Rear castors and battery of an indoor robot meet at this part, whose underside lies 100 mm above the floor; x runs sideways and y rearward from the midpoint between the drive wheels. Castors with M8 holes, 51.5 mm apart in x and 61.5 in y, swivel at (±108, 143) and push up with at most 300 N each; M6 posts meet it from below at (±182, 106) and (0, 208), from above at (±182, 106) and (±86, 192), and M5 rubber stops hang at (±155, 52). A pack 120 mm wide, in a PVC sleeve, slides in from the rear to y 44 to 194, under a cradle with M4 screws at (±71, 79) and (±71, 159); a bar 28 × 2 mm behind it must be held at its foot. An M4 lead clip sits at (38, 212.5). The wheels need x beyond 172 up to y 86, their axles' clamps, which rock up past this plate, need x 140 to 170 up to y 26, the shell allows radius 250, and 200 are made yearly.

I use one flat 6061 plate, laser cut, then drilled and tapped. The castors decide its thickness: 8 mm gives their M8 screws a thread as long as their diameter, with no nuts on top. Strength follows easily. 300 N midway between two posts 129 mm apart gives 9.7 N m, about 14 MPa in a strip as wide as the castor.

The outline is a disc of 234 mm radius that starts at y 28, clear of the axles' clamps. It stays within x ±170 up to y 92 to pass the wheels, and widens behind them to reach the outer posts.

The screw at (0, 208) lies in the battery's path, so it is countersunk. At the pack's rear end a slot 8 mm wide takes the foot of the retaining bar, which bears on the slot's rear wall. The bar then needs a fixing only at its top.

The pack's sleeve slides over the rear rim, the countersink, the slot and the lead clip's hole, and sharp edges there could cut it. So the outline and the slot are broken by 0.5 mm on both faces, and the two holes on top. This leaves 7 mm of the slot's rear wall for the bar. The castors' M8 holes lie beside the pack's path and keep their full thread.

The model, in build123d:

```python
"""Castor plate. It carries the rear castors and the battery. Its underside is z = 0."""

import math
from build123d import *

WELL_CORNER = 8
PLATE_CORNER = 4
CASTOR_X, CASTOR_Y, REAR_CASTOR_X, REAR_CASTOR_Y = 95, 152, 108, 143
CASTOR_PLATE_Y, CASTOR_PLATE_R, CASTOR_PLATE_T, CASTOR_PLATE_NOTCH = 28, 234, 8, (170, 92)
PILLARS = [(182, 106), (0, 208), (-182, 106)]  # posts that meet it from below
HATCH_POSTS = [(86, 192), (-86, 192)]  # the battery slides out between these
CASTOR_HX = 61.5  # a castor's bolt holes apart, in y
CASTOR_HY = 51.5  # a castor's bolt holes apart, in x
ROCKER_X = 155
BUFFER_Y = 52  # a rubber stop hangs here on each side
BATTERY = (150, 120, 75)
BATTERY_Y = 119
CRADLE_SCREWS = [(x, y) for x in (-71, 71) for y in (-40, 40)]
BAR_W = 28
BAR_T = 2
BATTERY_BACK = BATTERY_Y + BATTERY[0] / 2
P_CLIP_HX = 9.5
REAR_CLIP_AT = (38, 222)
CLEAR = {3: 3.4, 4: 4.5, 5: 5.5, 6: 6.6, 8: 9, 12: 12.5}  # clearance holes
SINK_D = 6.72
EDGE_BREAK = 0.5  # the battery's sleeve slides over these edges


def grid(at, pitch):
    return [(at[0] + i * pitch[0] / 2, at[1] + j * pitch[1] / 2) for i in (-1, 1) for j in (-1, 1)]


CASTORS = [(s * x, y) for s in (-1, 1) for x, y in ((CASTOR_X, -CASTOR_Y), (REAR_CASTOR_X, REAR_CASTOR_Y))]
CASTOR_SCREWS = [p for at in CASTORS for p in grid(at, (CASTOR_HY, CASTOR_HX))]
STANDOFF_AT = PILLARS[::2] + HATCH_POSTS
BUFFERS = [(ROCKER_X, BUFFER_Y), (-ROCKER_X, BUFFER_Y)]
CRADLE_TAPS = [(x, BATTERY_Y + y) for x, y in CRADLE_SCREWS]
REAR_CLIP_TAP = (REAR_CLIP_AT[0], REAR_CLIP_AT[1] - P_CLIP_HX)


def outline(points, plane=Plane.XY):
    """A polygon; a third number rounds that corner."""
    with BuildSketch() as sketch:
        Polygon(*[p[:2] for p in points], align=None)
        for p in points:
            if len(p) > 2:
                fillet(sketch.vertices().sort_by_distance((p[0], p[1], 0))[0], p[2])
    face = sketch.face()
    return plane * (face if face.normal_at().Z > 0 else -face)


(x, y), r = CASTOR_PLATE_NOTCH, CASTOR_PLATE_R
half = [(x, CASTOR_PLATE_Y, WELL_CORNER), (x, y, WELL_CORNER), (r, y), (r, r)]
with BuildPart() as plate:
    with BuildSketch() as sketch:
        add(outline([*half, *[(-p[0], *p[1:]) for p in half[::-1]]]))
        Circle(r, mode=Mode.INTERSECT)
        fillet([v for v in sketch.vertices() if abs(v.Y - y) < 0.01 and math.hypot(v.X, v.Y) > r - 0.01], PLATE_CORNER)
        with Locations((0, BATTERY_BACK + BAR_T - CASTOR_PLATE_T / 2)):  # for the battery bar's toe
            SlotCenterToCenter(BAR_W, CASTOR_PLATE_T, mode=Mode.SUBTRACT)
    extrude(amount=CASTOR_PLATE_T)
    chamfer(plate.faces().filter_by(Plane.XY).edges(), EDGE_BREAK)  # outline and slot
    with Locations(*STANDOFF_AT):
        Hole(CLEAR[6] / 2)
    with Locations((*PILLARS[1], CASTOR_PLATE_T)):
        CounterSinkHole(CLEAR[6] / 2, SINK_D, None, 90)  # for M6
        CounterSinkHole(CLEAR[6] / 2, SINK_D + EDGE_BREAK, None, 135)  # breaks the countersink's edge
    with Locations(*[p for p in CASTOR_SCREWS if p[1] > 0]):
        Hole(8 / 2)  # M8
    with Locations(*BUFFERS):
        Hole(5 / 2)  # M5
    with Locations(*CRADLE_TAPS):
        Hole(4 / 2)  # M4
    with Locations((*REAR_CLIP_TAP, CASTOR_PLATE_T)):
        CounterSinkHole(4 / 2, 4 / 2 + EDGE_BREAK, None, 90)  # M4, in the battery's path

result = plate.part
```
